On each of a drone's six arms a motor controller sits in a small box that is hosed daily, and the joint between its cast deck and cast lid must stay dry. The lid's rim is a rectangle 133.7 × 56.4 mm with 6 mm corner radii and a 1.6 mm wall; posts inside stop it 1.2 mm above the deck. On one short side a rubber plug for the leads takes the place of 35 mm of the rim, at the same height. The deck's flat extends 0.6 mm beyond the rim at the sides, and screw posts inside the box come to 3.7 mm from the rim's outer edge on the long sides, 4.7 mm on the closed short side and 19.5 mm on the one with the plug. The lid's four M3 screws come up from under the deck through these posts. Both faces are left as cast and painted, and 60,000 seals are used a year.

Since posts set the gap, the seal only has to fill it. I choose solid EPDM sheet, 1.5 mm thick: closing to 1.2 mm squeezes it by a fifth, enough to take up cast and painted faces without bowing a thin lid.

The ring is 3.6 mm wide. It stands 0.6 mm outside the rim, as far as the deck is flat, and reaches 3 mm inside the rim's outer edge, so the 1.6 mm wall still lands fully on rubber if the ring is laid slightly off. On the long sides that also leaves 0.7 mm to the screw posts, which keep the ring from wandering inward there. On the short sides the posts stand 1.7 and 16.5 mm away, too far to help, so a dab of contact adhesive midway along each side tacks the ring to the deck before the lid goes on.

The ring itself needs no screw holes, because the screws stand inside it. But they come from under the deck, so their four holes lead past the ring into the box, and it cannot seal them: each screw must get neutral-cure silicone under its head as it is fitted. The outline is a plain rounded rectangle, 134.9 × 57.6 mm, and fits either way up. A steel-rule die cuts inside and outside together, which is far cheaper than a moulded ring at this number.

The model, in CadQuery:

```python
"""Lid gasket, uncompressed. It lies on the deck at z = 0; x = 0 is the motor's axis, 58.5 mm beyond the rim's short side with the plug."""

import cadquery as cq

MOUNT_HALF = 30
MOUNT_END = -194
LID_END = -58.5
LID_START = MOUNT_END + 1.8
LID_HALF = MOUNT_HALF - 1.8
LID_RADIUS = 6
LID_GASKET = 1.5


def inset(by):
    """The lid's outline moved inward, with its corner radii following, as a prism of the gasket's height."""
    return (
        cq.Workplane("XY", origin=((LID_START + LID_END) / 2, 0, 0))
        .rect(LID_END - LID_START - 2 * by, 2 * (LID_HALF - by))
        .extrude(LID_GASKET)
        .edges("|Z")
        .fillet(LID_RADIUS - by)
    )


result = inset(-0.6).cut(inset(3))
```
